Robot builders need to hang a small gripper from their frame and adjust it by hand. This part is the connection. Datum: the axis of the gripper's tube.

- Tube: 19.96 mm outside, aluminium with a wall of about 2 mm. It must slide and turn when loose, and lock with a hexagon key without being crushed.
- Frame: M5 screws with slot nuts, in two rows 15 mm apart, one screw in each. They must be able to stand anywhere from 27 to 77 mm from the tube's axis.
- Load: gripper and payload together make 18 N in any direction, acting 60 mm along the tube from the clamp.
- Another clamp shares the tube, so take up no more than 12 mm of its length.
- Moulding shop, 5 to 60 °C; 1,500 a year; every gram rides on the robot's arm.

A flat plate does both jobs, so it is milled from 6061 bar and anodised. It is 100 mm long, 25 mm wide and 10 mm thick. Two slots, 62 x 5.5 mm and 15 mm apart, let the screws stand from 24 to 81 mm from the tube.

With the screws at 77 mm, the load bends the plate with at most 18 x 77 + 18 x 60 = 2,470 N mm. Between the slots and beside them 14 mm of width is left, so the stress is 2,470 / (14 x 10² / 6) = 11 MPa. The thickness serves the clamp's grip more than strength.

The 20 mm bore is slit by 2 mm on one side, where the edge steps out into lugs for an M5 screw 13.5 mm from the axis. The thread is blind, in the inner lug, so the key comes from the free end. At 2 N m the screw pulls with about 2,000 N, which is plenty; more would only squeeze the tube.

CAD program (CadQuery, mm):

```python
"""Bracket."""

from math import radians, tan
import cadquery as cq

CLAMP_BORE = 20  # 20 H8, the standard size of end-of-arm clamps
EDGE = 0.3  # broken edges and lead-ins
DRILL_POINT = 140
BRACKET_L, BRACKET_W, BRACKET_T = 100, 25, 10
BRACKET_END = BRACKET_W / 2 - BRACKET_L
BRACKET_CORNER_R = 0.5
SLOT_L, SLOT_W, SLOT_PITCH, SLOT_X = 62, 5.5, 15, -52.5  # for M5 screws and the slot nuts of a frame profile
LUG_X, LUG_Y, LUG_R = -11, -17, 3
BRACKET_SLIT = 2
BRACKET_SCREW, BRACKET_SCREW_Y = 5, -13.5
BRACKET_CLEARANCE_D = 5.3
BRACKET_CORE_D = 4.2
BRACKET_TAP_DEPTH, BRACKET_DRILL_DEPTH = 21.3, 22.6


def point_length(diameter):
    """Length of a drill's point."""
    return diameter / 2 / tan(radians(DRILL_POINT / 2))


BRACKET_CORNERS = [(BRACKET_W / 2, BRACKET_W / 2, BRACKET_W / 2), (BRACKET_END, BRACKET_W / 2, BRACKET_CORNER_R),
                   (BRACKET_END, -BRACKET_W / 2, BRACKET_CORNER_R), (LUG_X, -BRACKET_W / 2, LUG_R),
                   (LUG_X, LUG_Y, BRACKET_CORNER_R), (BRACKET_W / 2, LUG_Y, BRACKET_CORNER_R)]

bracket = cq.Workplane("XY").polyline([corner[:2] for corner in BRACKET_CORNERS]).close().extrude(-BRACKET_T)
for x, y, radius in BRACKET_CORNERS:
    bracket = bracket.edges(cq.selectors.NearestToPointSelector((x, y, -BRACKET_T / 2))).fillet(radius)

bore = cq.Workplane("XY").circle(CLAMP_BORE / 2).extrude(-BRACKET_T)
slots = (
    cq.Workplane("XY")
    .pushPoints([(SLOT_X, SLOT_PITCH / 2), (SLOT_X, -SLOT_PITCH / 2)])
    .slot2D(SLOT_L, SLOT_W)
    .extrude(-BRACKET_T)
)
bracket = bracket.cut(bore).cut(slots).faces("|Z").edges().chamfer(EDGE)

# Clamp: clearance in the outer lug, blind thread in the inner one, slit
screw_hole = (
    cq.Workplane("XY", origin=(BRACKET_W / 2, BRACKET_SCREW_Y, -BRACKET_T / 2))
    .polyline([
        (0, 0),
        (0, BRACKET_CLEARANCE_D / 2),
        (-BRACKET_W / 2, BRACKET_CLEARANCE_D / 2),
        (-BRACKET_W / 2, BRACKET_SCREW / 2),
        (-BRACKET_TAP_DEPTH, BRACKET_SCREW / 2),
        (-BRACKET_TAP_DEPTH, BRACKET_CORE_D / 2),
        (-BRACKET_DRILL_DEPTH, BRACKET_CORE_D / 2),
        (-BRACKET_DRILL_DEPTH - point_length(BRACKET_CORE_D), 0),
    ])
    .close()
    .revolve(360, (0, 0, 0), (1, 0, 0))
)
slit = cq.Workplane("XY", origin=(0, LUG_Y, -BRACKET_T)).box(
    BRACKET_SLIT, -LUG_Y, BRACKET_T, centered=(True, False, False)
)

result = bracket.cut(screw_hole).cut(slit)
```
